A solar connector's sleeve is too stiff to grip a pin by itself, so a spring part inside it has to make the electrical contact. Heights start at the inner step of its seat.

- Seat: bore 4.55 mm, 8.7 mm long, closed by a step at one end and a lip at the other, both with 4.15 mm openings.
- The pin is 4.0 mm across, at worst 0.05 mm under. It enters past the lip and its rounded tip stops at 2.2 mm; it has its full diameter from 3.7 mm on.
- Carry 10 A from pin to sleeve, with many points of touch.
- Friction on the pin should stay near 5 N, as the whole port may take only 50 N to mate.
- Keep its grip for years at up to 90 °C, and survive repeated mating.
- Annual quantity: 600,000.

Lasting grip at 90 °C calls for a spring alloy that does not relax, so I take mill-hardened beryllium copper strip, 0.15 mm thick. At 600,000 a year a progressive die slots, crowns and folds it, and the bands are then tinned.

Ten leaves, each 1 mm wide, rise from a ring 1.2 mm high. The ring is folded between the leaves into ten flats, so each leaf is bent from flat metal. It stays open at one corner.

The leaves' tips point at the incoming pin but rest on the sleeve's wall behind the lip, where the pin cannot catch them. Their crowns stand at 6 mm, 2.3 mm past the start of the pin's full diameter. The throat there is about 3.66 mm, so each leaf moves 0.17 mm. As a propped beam 7.3 mm long it presses with 1.7 N at about 580 MPa. Ten leaves give 17 N, and friction of 0.3 makes that 5 N on the pin.

The part in FreeCAD (millimetres):

```python
"""Contact band."""

from math import pi, sin, sqrt, tan
import FreeCAD as App
import Part
from FreeCAD import Vector

BAND_D = 4.55
BAND_L = 8.5
BAND_T = 0.15
BAND_RING = 1.2
LEAVES, LEAF_W, LEAF_ROOT, CROWN_AT, CROWN_R, THROAT_D = 10, 1, 1.5, 6, 2, 3.65
FOLD_R = (BAND_D - LEAF_W / sin(pi / LEAVES)) / 2
FACET_R = FOLD_R + LEAF_W / 2 / tan(pi / LEAVES)
LEAF_BACK = [(FACET_R, 0), (FACET_R, LEAF_ROOT), (THROAT_D / 2 + BAND_T, CROWN_AT), (sqrt(BAND_D ** 2 - LEAF_W ** 2) / 2, BAND_L)]


def corner_arc(before, corner, after, radius):
    """Start, middle and end of the arc that rounds a corner."""
    u = (before - corner).normalize()
    v = (after - corner).normalize()
    half = u.getAngle(v) / 2
    reach = radius / tan(half)
    middle = corner + (u + v).normalize() * (radius / sin(half) - radius)
    return corner + u * reach, middle, corner + v * reach


side = LEAF_BACK + [(r - BAND_T, z) for r, z in reversed(LEAF_BACK)]
points = [Vector(r, -LEAF_W / 2, z) for r, z in side]
edges = []
last = points[-1]
for i, point in enumerate(points):
    if BAND_RING < point.z < BAND_L - BAND_RING:
        start, middle, end = corner_arc(points[i - 1], point, points[i + 1], CROWN_R)
        edges.append(Part.LineSegment(last, start).toShape())
        edges.append(Part.Arc(start, middle, end).toShape())
        last = end
    else:
        edges.append(Part.LineSegment(last, point).toShape())
        last = point
leaf = Part.Face(Part.Wire(edges)).extrude(Vector(0, LEAF_W, 0))

# A ring folded between the leaves, open at one corner
fold_at = Vector(FACET_R - FOLD_R, LEAF_W / 2, 0)
axis = Vector(0, 0, 1)
step = 360 / LEAVES
fold = Part.makeCylinder(FOLD_R, BAND_RING, fold_at, axis, step).cut(
    Part.makeCylinder(FOLD_R - BAND_T, BAND_RING, fold_at, axis))

leaves = [leaf.rotated(Vector(0, 0, 0), axis, i * step) for i in range(LEAVES)]
folds = [fold.rotated(Vector(0, 0, 0), axis, i * step) for i in range(1, LEAVES)]
band = leaves[0].multiFuse(leaves[1:] + folds).removeSplitter()

result = band
Part.show(result)
```
